A fabric rain sleeve needs a stiff rim so that crews can take it off a camera frame and put it back. The rim is glued inside the sleeve's hem and sits flat on the frame.

From the lens axis, the hem's outside reaches 88 to each side, 94 up and 92 down, along a superellipse of exponent 3. The fabric is 1.5 thick. The frame is 12 thick, with 3.4 mm holes at x = ±48, at 81 up and 79 down; M3 × 18 screws come through from behind. Inside, keep clear of the roll drive, which reaches 61 sideways up to a height of 66 and, within 25 of the middle, 86 up. The sleeve weighs little, so wind and handling are the only loads. It gets wet. One per dolly, 12 dollies a year.

The hoop is a flat closed band, so laser cutting from 6061 plate gives the whole outline without a tool, and only four threads remain to be cut. Its outside is the hem's curve drawn in by the fabric's 1.5 mm, which lets the sleeve fit over it without folds.

The plate is 6 mm thick for two reasons. An M3 × 18 screw through the 12 mm frame has 6 mm left, and all of it engages. The same 6 mm is the width of the glue joint round the hem.

A band 5 mm wide is too narrow to tap safely, so a Ø10 lug surrounds each M3 thread. The lugs grow inward and leave the outer curve smooth for the fabric.

CAD program (build123d, mm):

```python
"""Sleeve hoop."""

from functools import cache
from math import cos, hypot, radians, sin
from build123d import *

COVER_T, COVER_POINTS, HOOP_W, HOOP_T, HOOP_LUG_D = 1.5, 40, 5, 6, 10
SLEEVE_ROWS = [(0, 88, 88, 94, 92, 3), (32, 84, 79, 95, 83, 2.5), (64, 79, 67, 94, 76, 2.2), (96, 80, 62, 96, 79, 2.1), (128, 77, 55, 93, 75, 2.1), (160, 81, 56, 87, 80, 2.1),
               (192, 77, 55, 81, 78, 2.2), (224, 78, 67, 73, 87, 3), (256, 78, 81, 68, 92, 5), (286, 76, 81, 66, 94, 6)]  # length, left, right, top, bottom, fullness
SLEEVE_SCREWS = [(x, y) for x in (-48, 48) for y in (-79, 81)]
X = Vector(1, 0, 0)
Z = Vector(0, 0, 1)
HANG = (Align.CENTER, Align.CENTER, Align.MAX)


def polar(radius, angle):
    return radius * cos(radians(angle)), radius * sin(radians(angle))


def circle_of(diameter, count, start=0):
    return [polar(diameter / 2, start + 360 * k / count) for k in range(count)]


def facing(point, way, across=None):
    """A place whose z points along way."""
    return Plane(origin=point, z_dir=way, x_dir=across).location


def level(points, z, way=Z):
    """Places on a face at height z that looks along way."""
    return [facing((x, y, z), way, X) for x, y in points]


def drill(places, diameter, depth):
    with Locations(*places):
        Cylinder(diameter / 2, depth, align=HANG, mode=Mode.SUBTRACT)


def closed_curve(ring):
    return Edge.make_spline(ring, periodic=True, parameters=list(range(len(ring) + 1)))


def draped(rings, steps=3):
    """Rings between the given ones, on cubic curves that start and end along z."""
    padded, cloth = [rings[1], *rings, rings[-2]], []
    for k in range(steps * (len(rings) - 1)):
        t, four = k % steps / steps, padded[k // steps:][:4]
        points = [b + ((c - a) + ((2 * a - 5 * b + 4 * c - d) + (3 * (b - c) + d - a) * t) * t) * t / 2 for a, b, c, d in zip(*four)]
        cloth.append([Vector(p.X, p.Y, four[1][0].Z * (1 - t) + four[2][0].Z * t) for p in points])
    return [*cloth, rings[-1]]


@cache
def sleeve_rings():
    rings = []
    for length, left, right, top, bottom, fullness in SLEEVE_ROWS:
        ways = [(x, y, (abs(x) ** fullness + abs(y) ** fullness) ** (-1 / fullness)) for x, y in circle_of(2, COVER_POINTS)]
        rings.append([Vector((left if x > 0 else right) * x * r, (top if y > 0 else bottom) * y * r, length) for x, y, r in ways])
    return draped(rings)


def drawn_in(rings, wall):
    """The rings of the surface that lies a wall inside."""
    inside = []
    for k, ring in enumerate(rings):
        (below, above), points = (rings[k - 1], rings[k + 1]) if 0 < k < len(rings) - 1 else (ring, ring), []
        for i, point in enumerate(ring):
            out, run = (ring[(i + 1) % len(ring)] - ring[i - 1]).cross(Z).normalized(), above[i] - below[i]
            points.append(point - out * wall * hypot(1, run.dot(out) / (run.Z or 1)))
        inside.append(points)
    return inside


def cloth_sections(rings):
    return [Face(Wire([closed_curve(ring)])) for ring in rings]


def hoop(rim, screws):
    """A band bonded into a cover's hem, with a tapped lug at each screw."""
    edge = drawn_in([rim], COVER_T)
    with BuildPart() as band:
        with BuildSketch():
            add(cloth_sections(edge))
            add(cloth_sections(drawn_in(edge, HOOP_W)), mode=Mode.SUBTRACT)
            with Locations(*screws):
                Circle(HOOP_LUG_D / 2)
        extrude(amount=HOOP_T)
        drill(level(screws, HOOP_T), 3, HOOP_T)
    return band.part


@cache
def make_sleeve_hoop():
    return hoop(sleeve_rings()[0], SLEEVE_SCREWS)


result = make_sleeve_hoop()
```
